A gas spring holds up the hood of a vehicle's control cabinet, and it needs an anchor on the hood's inside. The hood is 2 mm steel sheet. Its inner face is your datum.

The spring's eye must pivot 48 mm from that face. It turns on a bought shoulder screw with an 8 mm shoulder, 12 mm long, and an M6 thread 11 mm long, which goes into the anchor from the side. The eye's middle is thus 6 mm off the anchor's flank.

The spring pushes with 300 N when extended and up to 400 N when pressed in, and its direction swings in the plane of the anchor as the hood opens through 75°. The anchor is joined to the sheet for good and coated with it. Sixty a year.

The anchor works as a small cantilever on thin sheet, so it wants a broad foot and a slim tip. I cut it by laser from 6 mm S235, which welds well to the hood.

The foot is 60 mm long, to spread the load over the 2 mm sheet. In the plane of the plate, 400 N at 48 mm bends it with only 5 MPa.

The eye sits 6 mm beside the flank, 9 mm from the plate's middle, which also bends the lug sideways: 400 N × 9 mm over a 24 × 6 mm section is about 25 MPa. The 6 mm thickness covers that, and gives the M6 thread six turns.

The sides taper to 24 mm at the tip, 60 mm from the sheet. That leaves 12 mm beyond the thread's centre, and the tip's corners are rounded at 10 mm to keep them off hands and leads.

The part in OpenSCAD (millimetres):

```openscad
// Stay lug.

$fn = 96;

SHEET = 2;
STAY_DEPTH = 50;

thickness = 6;
top_half = 30;
end_half = 12;
end_y = SHEET - STAY_DEPTH - 12;
corner_r = 10;
bore_d = 6;
eps = 0.01;

// The rounded corners touch both the end and the sloping sides.
side_angle = atan((top_half - end_half) / -end_y);
corner_x = end_half - corner_r * tan(45 - side_angle / 2);
corner_y = end_y + corner_r;

module outline() {
    hull() {
        polygon([[-top_half, 0], [0, corner_y], [top_half, 0]]);
        for (x = [-corner_x, corner_x])
            translate([x, corner_y]) circle(r = corner_r);
    }
}

difference() {
    linear_extrude(height = thickness) outline();
    translate([0, SHEET - STAY_DEPTH, -eps])
        cylinder(d = bore_d, h = thickness + 2 * eps);
}
```
